This is the visible part of a cover latch on a litter drum. Two fingers reach through it and pinch two sliders together; it also keeps the sliders from lifting out.

Datum: a line from the drum's axis through the latch's middle. Heights z are distances from that axis, y runs along the drum, x across. The cover's skin is at z = 241 at the latch's middle. It curves round the axis, and also along the drum, on a 640 mm radius, so that it lies 3.5 mm lower at y = ±67. It has a round-ended seat, 37.4 × 135.4 mm, sunk 1.3 mm, and inside it a round-ended slot of 30 × 129 mm.

The sliders are round-ended cups, 28 wide and 30 long, with their tops at z = 233.5. They rest at y = ±49 and move 6 mm towards each other against 3 to 7 N. Their wells are 24 × 26 mm.

A case below the cover is 28.8 × 128.4 mm inside at the height of the sliders' tops, and has its inner floor at z = 220, with holes for 2.9 mm screws from beneath at x = ±10, y = ±21. Plate and case must grip the cover between them. Finger grease, cleaning sprays; 100,000 a year.

People touch and see this piece, so ABS suits it: stiff when thin, with a good surface and firm screw threads.

The plate is 36 × 134 mm and follows the drum's curve. It fills the 1.3 mm seat and stands 0.5 mm proud, 1.8 mm in all, with a 0.7 mm gap round it. Two finger holes, 22 × 32 mm, lie over the sliders and their way inwards. Holes of 22 × 25 mm, a little smaller than the wells, would let fingers meet the sliders' walls only after they are through, but the fingers couldn't follow the sliders: each hole would end at y = 36.5, while the slider's inner wall must go from y = 36 to 30, so the fingertips would have to hook 6.5 mm under the plate. The holes therefore reach 7 mm further towards the middle, to y = 29.5. They are longer than the wells: at rest they uncover the top of each slider's inner wall, from y = 34 to 36, and a 4.5 mm gap behind it, too narrow for a fingertip. Fingers can touch that wall's top on their way in, but still have 25 mm of open well beside it.

A lip below the plate enters the cover's slot and locates the plate. It ends at z = 233.7, 0.2 mm above the sliders, and covers their edges, so they can slide but not rise. A 0.6 mm radius strengthens its root.

Four bosses run down towards the case's floor at z = 220. Screws from beneath hold plate and case together, and none show outside. Bosses that reached the floor would meet it just as plate and case meet the cover, so bosses only 0.1 mm too long would leave the cover loose. They therefore end 0.3 mm short of the floor, at z = 220.3, and the screws clamp the cover.

CAD program (CadQuery, mm):

```python
"""Latch plate."""

import math
import cadquery as cq

WALL, RIB, DRAFT, FINE = 2.5, 1.5, 1, 0.6  # FINE: draft of ribs, bores and long faces
SMALL_BOSS = 6
SMALL_PILOT = 2.3
GLOBE_R = 241
SKIN = (640, 11)  # arc at the waist: radius, and the slope at which it ends
LATCH_L = 134
LATCH_W = 36
FINGER_Y = 49
FINGER_REACH = 7  # the finger holes run on towards the middle, so that the fingers can follow the sliders
LATCH_HOLE, LATCH_SINK, LIP_ROOT = (30, 129), 1.3, 0.6  # the hole clears the radius at the root of the plate's lip
SLIDER_Z = 221
SLIDER_TOP = 233.5
LATCH_SCREWS = [(x, y) for x in (-10, 10) for y in (-21, 21)]
BOSS_GAP = 0.3  # the bosses end short of the case's floor, so that the screws clamp the cover
UP = (0, 0, 1)
DOWN = (0, 0, -1)
RIGHT = (1, 0, 0)
SIDES = (-1, 1)


def tan(a):
    return math.tan(math.radians(a))


def post(at, way, d, length, draft=FINE):
    """A round boss or core pin, d across at its start, that narrows along way."""
    return cq.Solid.makeCone(d / 2, d / 2 - length * tan(draft), length, cq.Vector(*at), cq.Vector(*way))


def pilot(at, way, d, depth):
    """The drafted core pin for a thread-forming screw; d is its mean diameter."""
    return post(at, way, d + depth * tan(FINE), depth)


def slot(w, length, z, draft, y=0):
    """A slot along Y that starts at z, ends above the skin and narrows upwards."""
    height = GLOBE_R + 3 - z
    less = 2 * height * tan(draft)
    return (
        cq.Workplane("XY", origin=(0, y, z))
        .slot2D(length, w, 90)
        .workplane(offset=height)
        .slot2D(length - less, w - less, 90)
        .loft(ruled=True)
    )


MERIDIAN = cq.Plane((0, 0, 0), DOWN, RIGHT)  # its x is the radius, its y is Y


def barrel(inset=0):
    """The globe's outer form around the waist, or a form parallel to it."""
    radius, end = SKIN[0] - inset, math.radians(SKIN[1])
    r = GLOBE_R - SKIN[0] + radius * math.cos(end)
    y = radius * math.sin(end)
    return (
        cq.Workplane(MERIDIAN)
        .moveTo(0, -y)
        .lineTo(r, -y)
        .threePointArc((GLOBE_R - inset, 0), (r, y))
        .lineTo(0, y)
        .close()
        .revolve(360, (0, 0), (0, 1))
    )


plate = slot(LATCH_W, LATCH_L, SLIDER_TOP, -FINE).intersect(barrel(-0.5)).cut(barrel(LATCH_SINK))

# lip that locates it and keeps the sliders down, and screw bosses
inset = LIP_ROOT + 0.2
w, length = LATCH_HOLE[0] / 2 - inset - WALL - 0.1, LATCH_HOLE[1] / 2 - inset - RIB
lip_bottom = SLIDER_TOP + 0.2
lip = (
    slot(LATCH_HOLE[0] - 2 * inset, LATCH_HOLE[1] - 2 * inset, SLIDER_TOP, -FINE)
    .cut(slot(2 * w, 2 * length, SLIDER_TOP - 1, FINE))
    .intersect(cq.Workplane("XY", origin=(0, 0, lip_bottom)).box(60, 160, GLOBE_R - lip_bottom, centered=(True, True, False)))
    .intersect(barrel(0.5))
)
plate = (
    plate.union(lip)
    .edges(cq.selectors.BoxSelector((-16, -65.5, lip_bottom + 0.3), (16, 65.5, GLOBE_R), boundingbox=True))
    .fillet(LIP_ROOT)
)
for x, y in LATCH_SCREWS:
    plate = plate.union(post((x, y, GLOBE_R - 1), DOWN, SMALL_BOSS + 0.3, GLOBE_R - SLIDER_Z - BOSS_GAP))
    plate = plate.cut(pilot((x, y, SLIDER_Z - 1), UP, SMALL_PILOT, GLOBE_R - SLIDER_Z - 0.5))

# finger holes
for s in SIDES:
    plate = plate.cut(slot(22, 25 + FINGER_REACH, SLIDER_TOP, -DRAFT, s * (FINGER_Y - FINGER_REACH / 2)))

result = plate
```
